Design the outer segment of a robot's finger. It hinges on the first segment, bends 90° toward the palm, and presses a rubber pad against things and against the thumb.

Datum: the hinge axis, with x toward the fingertip, y toward the back of the hand and z along the axis (mm).
- The first segment ends in two cheeks of 7.5 radius. The slot between them runs from z = -2.8 to 5.2, and their outer faces stand at -7.3 and 9.7.
- A 3 mm hinge pin is held in the cheeks.
- A link 2 thick lies in the slot from z = 2.8 to 4.8. It drives this part by a 2.5 mm pin, 7 from the axis at 135° from +x.
- The pad is 18.3 × 14 and 2 thick.
- Fingers stand 21 apart.
- Loads: 15 N on the pad, 150 N from the link.
- 400 a year.

Small pins in thin walls ask for a strong metal, and 400 a year are too few for a die. So the tip is milled from 7075, tumbled and anodised.

A tongue 5 mm wide goes into the slot and leaves room for the link beside it. At the hinge it has a 4.48 mm bore for a pressed bronze bush, with 2.3 mm of metal round it. A lobe behind the hinge holds the link's pin in a tight 2.48 mm hole.

The body is 16 mm wide, just inside the cheeks' outer faces, and begins 8.2 mm from the axis. That clears the cheeks by 0.7 mm through the whole 90°.

On the palm side a flat, 19.3 mm long, carries the glued pad. It slopes 21° toward the palm. The back is rounded, and the tip ends at x = 47.5 mm.

CAD program (build123d, mm):

```python
"""Finger tip."""

import math
from build123d import *

UP, DOWN, LEFT, RIGHT, FRONT, BACK = (Vector(v) for v in ((0, 0, 1), (0, 0, -1), (1, 0, 0), (-1, 0, 0), (0, -1, 0), (0, 1, 0)))
CUT = Mode.SUBTRACT


def polar(r, angle):
    return r * math.cos(math.radians(angle)), r * math.sin(math.radians(angle))


def outline(circles):
    """A face drawn counter-clockwise as a taut belt round circles (u, v, r); a negative r is a hollow, 0 a sharp corner."""
    normals, edges = [], []
    for (u, v, r), (u2, v2, r2) in zip(circles, circles[1:] + circles[:1]):
        normals.append(math.atan2(v2 - v, u2 - u) - math.acos(max(-1, min(1, (r - r2) / math.hypot(u2 - u, v2 - v)))))
    on = lambda c, a: Vector(c[0] + c[2] * math.cos(a), c[1] + c[2] * math.sin(a))
    for k, c in enumerate(circles):
        a, b, following = normals[k - 1], normals[k], circles[(k + 1) % len(circles)]
        sweep = (b - a) % math.tau if c[2] > 0 else -((a - b) % math.tau)
        if (on(c, a) - on(c, b)).length > 1e-5:
            edges.append(Edge.make_three_point_arc(on(c, a), on(c, a + sweep / 2), on(c, b)))
        if (on(c, b) - on(following, b)).length > 1e-5:
            edges.append(Edge.make_line(on(c, b), on(following, b)))
    return Face(Wire(edges))


def prism(axis, lo, hi, face):
    """The face, drawn in (y, z), (x, z) or (x, y), from lo to hi along the axis."""
    plane = {"x": Plane.YZ.offset(lo), "y": Plane.XZ.offset(-hi), "z": Plane.XY.offset(lo)}[axis]
    return Solid.extrude(plane * face, plane.z_dir * (hi - lo))


def plate(axis, lo, hi, face, mode=Mode.ADD):
    add(prism(axis, lo, hi, face), mode=mode)


def spot(x, y, z, way, across=None):
    """A place on a face, and the way that the face looks."""
    return Plane((x, y, z), x_dir=across, z_dir=way)


def rod(place, d, z0, z1):
    return Solid.make_cylinder(d / 2, z1 - z0, place.offset(z0))


def drill(places, d, depth, above=0):
    add([rod(p, d, -depth, above) for p in places], mode=CUT)


FINGER_R = 7.5
TONGUE = 2.5
CHEEKS = (-7.3, 9.7)
COUPLER_TIP = polar(7, 135)
COUPLER_PIN_D = 2.5
FINGER_BUSH_D = 4.5
PIN_TIGHT = -0.02


def pin_holes(points, d):
    drill([spot(*at, CHEEKS[1], UP) for at in points], d, CHEEKS[1] - CHEEKS[0])


PAD = ((22, -9), (40, -16))  # ends of the flat that carries the rubber pad

start = FINGER_R + 0.7
with BuildPart() as tip:
    plate("z", CHEEKS[0] + 0.5, CHEEKS[1] - 0.5, outline([(start, FINGER_R, 0), (start, -FINGER_R, 0), (*PAD[0], 0), (*PAD[1], 0), (43, -12, 4.5), (18, -4, 11)]))
    plate("z", -TONGUE, TONGUE, outline([(0, 0, 4.5), (start, -FINGER_R, 0), (start, FINGER_R, 0), (*COUPLER_TIP, 2.7)]))
    pin_holes([(0, 0)], FINGER_BUSH_D + PIN_TIGHT)
    pin_holes([COUPLER_TIP], COUPLER_PIN_D + PIN_TIGHT)

result = tip.part
```
